Two cutting jaws swing on one bolt like pliers. An air cylinder shuts them by pulling a Ø8 × 20 hardened cross pin that runs in slots in both jaw tails. Your part joins the piston rod to that pin.

Datum is the front face of the rod's lock nut. The M10 × 1.25 stud stands 13 mm out of it. The cross pin's axis is 55 mm ahead. The two tails lie flat on each other, 12 mm thick together, and sweep back up to 32 mm behind the pin.

The part slides 32 mm in a reamed Ø22 bore, which guides it and ends 9 mm ahead of the pin with the jaws open. Pull is 686 N. Grease is available; grit comes in from the front. One a year.

A round bar with a fork does it: the bore guides the outside, and the fork straddles the tails. It is turned from C45 to Ø21.95, 0.05 mm under the bore, and 62 mm long, so its nose ends 7 mm ahead of the pin and 2 mm short of the bore's end.

The fork is 12.4 mm wide, which gives 12 mm of tails some play. It runs 32.5 mm behind the pin, just past their sweep. That leaves room in the rear for 15 mm of M10 × 1.25 thread, with 3.75 mm of solid steel between its core hole and the fork.

Each cheek keeps about 24 mm² beside the pin hole, so half of 686 N gives 14 MPa. The hole is reamed to 7.97 mm and grips the hardened pin, whose 20 mm length stays inside the Ø22 outline and off the bore. The hole is made before the fork is milled, so both cheeks line up.

The model, in OpenSCAD:

```openscad
// Plunger.

$fn = 96;
eps = 0.01;

RUN = 0.05;  // play of a running fit, off the shaft
DOWEL_PRESS = 0.03;  // a dowel's tight hole under its size
SLIP = 0.2;  // play on each side of the two tails in the fork
SMALL_NUT = 5;
SHEAR_PIN_X = 1124;
JAW_X = 1380;  // the jaws' pivot; the head's and jaws' sizes count from it
TAIL_T = 6;
DRIVE_PIN_D = 8;
DRIVE_PIN_OPEN = -21;
PLUNGER_D = 22;
PLUNGER_NOSE = 7;
PLUNGER_SLOT = 32.5;

// The grip's round air cylinder, short pattern: reach is from its rear pin to its body
GRIP_STROKE = 35;
GRIP_BODY = 102;
GRIP_REACH = 14;
GRIP_NOSE_L = 18;
GRIP_NECK = 6;
GRIP_THREAD_D = 10;
GRIP_PITCH = 1.25;
GRIP_STUD = 18;
GRIP_SHOULDER = GRIP_REACH + GRIP_BODY + GRIP_NOSE_L + GRIP_NECK;
GRIP_SOCKET = GRIP_STUD - GRIP_THREAD_D / 2 + 2;  // depth of the thread that takes the rod behind its lock nut

PLUNGER_X = SHEAR_PIN_X + GRIP_SHOULDER + GRIP_STROKE + SMALL_NUT;
PLUNGER_PIN = JAW_X + DRIVE_PIN_OPEN - PLUNGER_X;
PLUNGER_L = PLUNGER_PIN + PLUNGER_NOSE;
FORK_W = 2 * (TAIL_T + SLIP);

// The thread that takes a piston rod.
module socket(d, pitch, depth) {
    translate([0, 0, -eps]) {
        cylinder(d = d, h = depth + eps);
        cylinder(d = d - pitch, h = depth + 3 * pitch + eps);
    }
}

// Half the section of the round piece: (radius, z).
module plunger_profile(r = (PLUNGER_D - RUN) / 2, rear = 0.5, front = 0.8) {
    polygon([
        [0, 0],
        [r - rear, 0],
        [r, rear],
        [r, PLUNGER_L - front],
        [r - front, PLUNGER_L],
        [0, PLUNGER_L]
    ]);
}

module plunger() {
    difference() {
        rotate_extrude() plunger_profile();
        socket(GRIP_THREAD_D, GRIP_PITCH, GRIP_SOCKET);
        translate([-FORK_W / 2, -PLUNGER_D / 2, PLUNGER_PIN - PLUNGER_SLOT])
            cube([FORK_W, PLUNGER_D, PLUNGER_L]);
        translate([0, 0, PLUNGER_PIN])
            rotate([0, 90, 0])
                cylinder(d = DRIVE_PIN_D - DOWEL_PRESS, h = PLUNGER_D, center = true);
    }
}

plunger();
```
